Test tubes in a collector's rack are held upright by two perforated levels. Design the lower one. Heights are from the rack's underside, other positions from its centre.
- 70 tubes of 18 mm diameter, in 5 rows of 14 at 20.4 mm pitch. They stand on a floor 19.5 mm up and carry no weight on this part.
- The upper level has 18.4 mm holes, with its top at 117 mm.
- Four ribs support the part at 31 mm up. Each is 2 x 8 mm, and they stand 60 mm apart across and 294 mm apart lengthwise.
- The walls around leave 104 x 313 mm, with 2.5 mm corner radii.
- Tubes are dropped in by hand from above and must not catch.
- The rack is washed, and meets hexane, acetone, acetonitrile, alcohols and dichloromethane.
- Each machine has two racks; 1,000 machines a year.

At 2,000 shelves a year there are 140,000 holes to make, so I mould them. PP matches the rest of a washable rack, bears brief contact with these solvents and can be welded to PP ribs.

The shelf is a flat plate 3 mm thick. No tube rests on it, so it bears only its own weight: 41 cm³ x 0.9 g/cm³ = 37 g. It is held only near its ends, and a little sag in the middle wouldn't move the holes sideways.

Holes of 18.4 mm give each tube 0.4 mm of play, as at the upper level, and leave 2 mm webs. Their upper edges are countersunk by 0.3 mm to lead the tube's round end in.

The outline is 103.2 x 312.2 mm, 0.4 mm clear of the walls all round. That leaves 1.6 mm outside the outer holes. Corners of 3 mm clear the walls' 2.5 mm. The gate is at one end, where the plate is solid for 14 mm.

The part in build123d (millimetres):

```python
"""Rack shelf. z = 0 is its own underside, 31 mm above the rack's."""

from build123d import *

WALL = 2.5
RACK_W = 109
RACK_L = 318
DECK_T = 3
TUBE_HOLE, TUBE_PITCH, COLUMNS, ROWS = 18.4, 20.4, 5, 14


def prism(plane, corners, amount, taper=0, mode=Mode.ADD):
    """Extrudes an outline; a corner's third number is its radius."""
    with BuildSketch(plane) as outline:
        Polygon(*[corner[:2] for corner in corners], align=None)
        for x, y, r in [corner for corner in corners if len(corner) == 3 and corner[2]]:
            fillet(outline.vertices().sort_by_distance((x, y, 0))[0], r)
    return extrude(outline.sketch, amount, taper=taper, mode=mode)


def oblong(x0, x1, y0, y1, r=0):
    return [(x0, y0, r), (x1, y0, r), (x1, y1, r), (x0, y1, r)]


def centred(w, h, r=0):
    return oblong(-w / 2, w / 2, -h / 2, h / 2, r)


def tube_holes(z):
    with Locations((0, 0, z)), GridLocations(TUBE_PITCH, TUBE_PITCH, COLUMNS, ROWS):
        CounterSinkHole(TUBE_HOLE / 2, TUBE_HOLE / 2 + 0.3, DECK_T, 60)


with BuildPart() as part:
    prism(Plane.XY, centred(RACK_W - 2 * WALL - 0.8, RACK_L - 2 * WALL - 0.8, 3), DECK_T)
    tube_holes(DECK_T)

result = part.part
```
